- Turns a piston's axial stroke into the opening and closing of two gripper jaws.
- Datum: the centre of the wall face on which the part rests when closed, Z forward. It travels 11.27 forward.
- Behind the wall: a 16 mm guide bore with a rubber lip seal. The piston seats at Z -21.5 on a 16 mm pilot, and an M8 bolt reaches in to Z -10.
- Ahead: a round room 38 across, with a cover at Z 21.
- Jaws at +X and -X: their ramps lean inward at 36° to the axis and cross Z 4.5 at X ±18. Behind each ramp is a groove 4.5 deep, square to it, then a hook 12 wide and 4.5 thick on a neck 5 wide.
- Thrust: 1,870 N forward, 1,750 N back, shared by both jaws. Jaws may tilt in their play.
- Greased; 2,000 a year.

Wedge and stem are one piece of C45, so the thrust crosses no joint between them. The stem is turned, then ground to 15.94 for the seal, with a 15.2 mm relief at the head for the wheel to run out.

The head is 9.4 high. After 11.27 of travel that leaves 0.33 under the cover. Flats bring it to 24 wide.

Each side has a 36° ramp that pushes its jaw out, and a T-slot behind it whose lips pull the jaw back. Lips 4.35 thick run in the 4.5 grooves, and the 6 mm throat clears the neck. The slot is 5 high for the 4.5 hook.

A tilting jaw loads the lips' front tips, so the slot ends in drilled half rounds of R2.5 instead of square corners. That still leaves side walls of 3.25. The ramps are hardened, their leading edges eased, and the piece is blackened.

The model, in CadQuery:

```python
"""Cam. Origin: the middle of the head's back. The stem points to -Z."""

import math
import cadquery as cq

EDGE = 0.3  # broken edge
LEAD = 0.5  # lead-in chamfer
SEAL_LEAD_R, SEAL_LEAD_Z = 0.4, 0.7  # 30 degree lead-in that a seal passes
DRILL_POINT = 140
TAP_DRILL = {3: 2.5, 5: 4.2, 6: 5.1, 8: 6.8}
THREAD_MOUTH = 0.1  # countersink beyond a thread's radius
STEM_PLAY = 0.06  # before coating
HOOK_PLAY = 0.15  # the hooks are milled to size and run as hardened; the air always loads them one way
RAMP = 36  # wedge angle from the axis; greased, it gives the rated grip both ways
SLOPE = math.tan(math.radians(RAMP))
GUIDE_Z = 44  # floor of the guide in which the jaws slide; the wall face is at CAM_Z on the same scale, 4.5 behind it
GUIDE_W = 24
CAM_Z = 39.5
ROD_D = 16
CAM_ROOM_D = 38  # the round room ahead of the wall
RAMP_X = 18  # where the jaw's pushing ramp meets the guide's floor
HOOK_GROOVE = 4.5
CAM_D, CAM_W, CAM_H = CAM_ROOM_D - 0.5, GUIDE_W, 9.4
CAM_TOP = CAM_Z + CAM_H - GUIDE_Z  # its front, above the guide's floor
CAM_LEAD_ANGLE = 30  # eases the leading edge of each ramp
LIP_T = HOOK_GROOVE - HOOK_PLAY
CAM_SLOT_W, CAM_SLOT_H, CAM_THROAT = 12.5, 5, 6  # slanted T-slots; beyond this flat width they end in half rounds, against fatigue of the lips' roots
STEM_D, STEM_L = ROD_D - STEM_PLAY, 21.5
STEM_RELIEF_D, STEM_RELIEF_W = 15.2, 2  # run-out for the grinding wheel
STEM_THREAD, STEM_DRILLED = 13.5, 17
BOLT_M = 8


def point_length(d):
    """Length of a drill's point."""
    return d / 2 / math.tan(math.radians(DRILL_POINT / 2))


def ramp_x(z, inward=0):
    """Distance from the axis, at z above the guide's floor, of a face that lies so far inward of the jaw's pushing ramp."""
    return RAMP_X - z * SLOPE - inward / math.cos(math.radians(RAMP))


def ramp_plane(x, z):
    """A plane square to the ramp through x and z; its Y points out of the cam, toward the jaw."""
    return cq.Plane(origin=(x, 0, z), xDir=(0, -1, 0), normal=(-SLOPE, 0, 1))


def lip_end():
    """Distance from the axis of the land that blunts the front of the cam's lips."""
    return ramp_x(CAM_TOP - EDGE, HOOK_PLAY / 2 + LIP_T)


def tapped_hole(m, thread, drilled, mouth=THREAD_MOUTH):
    """What countersink, tap and drill take out below z = 0."""
    r, core = m / 2, TAP_DRILL[m] / 2
    return (
        cq.Workplane("XZ")
        .polyline([(0, 0), (0, -drilled - point_length(2 * core)), (core, -drilled), (core, -thread), (r, -thread),
                   (r, -mouth), (r + mouth, 0)])
        .close()
        .revolve(360, (0, 0, 0), (0, 1, 0))
    )


stem, relief, head = STEM_D / 2, STEM_RELIEF_D / 2, CAM_D / 2
bolt_hole = tapped_hole(BOLT_M, STEM_THREAD, STEM_DRILLED)
cam = (
    cq.Workplane("XZ")
    .polyline([(0, -STEM_L), (stem - SEAL_LEAD_R, -STEM_L), (stem, SEAL_LEAD_Z - STEM_L), (stem, -STEM_RELIEF_W), (relief, -STEM_RELIEF_W),
               (relief, 0), (head, 0), (head, CAM_H), (0, CAM_H)])
    .close()
    .revolve(360, (0, 0, 0), (0, 1, 0))
)

# flats
flats = (
    cq.Workplane("XY")
    .pushPoints([(0, CAM_W), (0, -CAM_W)])
    .box(CAM_D, CAM_W, CAM_H, centered=(True, True, False))
)
cam = cam.cut(flats)

# a shallow step blunts the lips
step = cq.Workplane("XY", origin=(0, 0, CAM_H - LEAD)).box(2 * lip_end(), CAM_W, LEAD, centered=(True, True, False))
cam = cam.cut(step)

# a ramp with a T-slot for each jaw, drawn square to the slope
ramp = (
    cq.Workplane(ramp_plane(ramp_x(0, HOOK_PLAY / 2), GUIDE_Z - CAM_Z))
    .moveTo(0, CAM_H / 2)
    .rect(CAM_D, CAM_H)
    .extrude(CAM_D / 2, both=True)
    .moveTo(0, -LIP_T / 2)
    .rect(CAM_THROAT, LIP_T)
    .extrude(CAM_D / 2, both=True)
    .moveTo(0, -LIP_T - CAM_SLOT_H / 2)
    .slot2D(CAM_SLOT_W + CAM_SLOT_H, CAM_SLOT_H)
    .extrude(CAM_D / 2, both=True)
)

# lead-ins of the ramps
lead_in = (
    cq.Workplane("XZ", origin=(ramp_x(CAM_TOP - EDGE, HOOK_PLAY / 2), 0, CAM_H - EDGE))
    .transformed(rotate=(0, 0, RAMP + CAM_LEAD_ANGLE))
    .center(LIP_T / 2, 0)
    .rect(LIP_T, LIP_T)
    .extrude(CAM_W, both=True)
)

for angle in (0, 180):
    cam = cam.cut(ramp.rotate((0, 0, 0), (0, 0, 1), angle))
    cam = cam.cut(lead_in.rotate((0, 0, 0), (0, 0, 1), angle))

cam = cam.cut(bolt_hole.rotate((0, 0, 0), (1, 0, 0), 180).translate((0, 0, -STEM_L)))

result = cam
```
